- Cross member at the bottom of a small rover's welded steel frame. It carries the pivots of both rear suspension arms.
- Datum: the rover's centre line. Frame rails meet the front face and posts stand on top, both 30 mm wide and centred 154 mm to each side. A 2 mm floor plate is welded under the front half, over the middle 292 mm.
- Two 5 mm pivot lugs per side are welded to the rear face, centred at 125.5 and 246.5 mm. The arm's pivot lies 42 mm behind the member's middle.
- A wheel shock puts 1.9 kN, up or down, on the outer lug.
- Wet grass and grit; the frame is coated after welding. Plastic plugs close both ends of the member.
- 60 a year.

The outer lug hangs outside the post, so this is a short cantilever that is also twisted. From the post's outer face at 169 mm the lever is 77.5 mm, which gives 1.9 kN × 77.5 mm = 147 Nm.

A 30 × 30 × 2 mm square tube in S235 has a section modulus of about 1,800 mm³, so it sees some 80 MPa. The twist of 1.9 kN × 42 mm = 80 Nm adds about 25 MPa of shear. An open channel would be far softer in twist. The 30 mm width also matches the posts and rails, so their sides lie flush. Only the middle 22 mm of each face is flat, though: two walls of each post and rail end over the 4 mm corner radii, and the weld must fill a gap there that opens from 0.5 to 4 mm.

The length is 508 mm, which leaves 5 mm beyond the outer lug for its weld. The piece is sawn square. One 4 mm hole at mid-length, in the underside, vents and drains it. On the middle line the floor plate would cover half of the hole, and the weld along the plate's edge would close the 2 mm left open. So the hole lies 7 mm to the rear, which leaves 5 mm between it and the plate for the weld. The member must be welded in with the hole to the rear: turned end for end, it would have the hole under the plate.

CAD program (CadQuery, mm):

```python
"""Sill. x runs along it from its right end, 254 mm from the rover's centre line; y points to the rear and z up."""

import cadquery as cq

TUBE, TUBE_WALL, TUBE_R, VENT = 30, 2, 4, 4
VENT_BACK = 7  # from the middle line to the rear, clear of the floor plate and its weld
SILL_Y = 254

length = 2 * SILL_Y

bore = (
    cq.Workplane("YZ")
    .rect(TUBE - 2 * TUBE_WALL, TUBE - 2 * TUBE_WALL)
    .extrude(length)
    .edges("|X")
    .fillet(TUBE_R - TUBE_WALL)
)
piece = (
    cq.Workplane("YZ")
    .rect(TUBE, TUBE)
    .extrude(length)
    .edges("|X")
    .fillet(TUBE_R)
    .cut(bore)
)

# vent and drain, as the ends are plugged
vent = (
    cq.Workplane("XY", origin=(length / 2, VENT_BACK, -TUBE / 2))
    .circle(VENT / 2)
    .extrude(TUBE / 2)
)

result = piece.cut(vent)
```
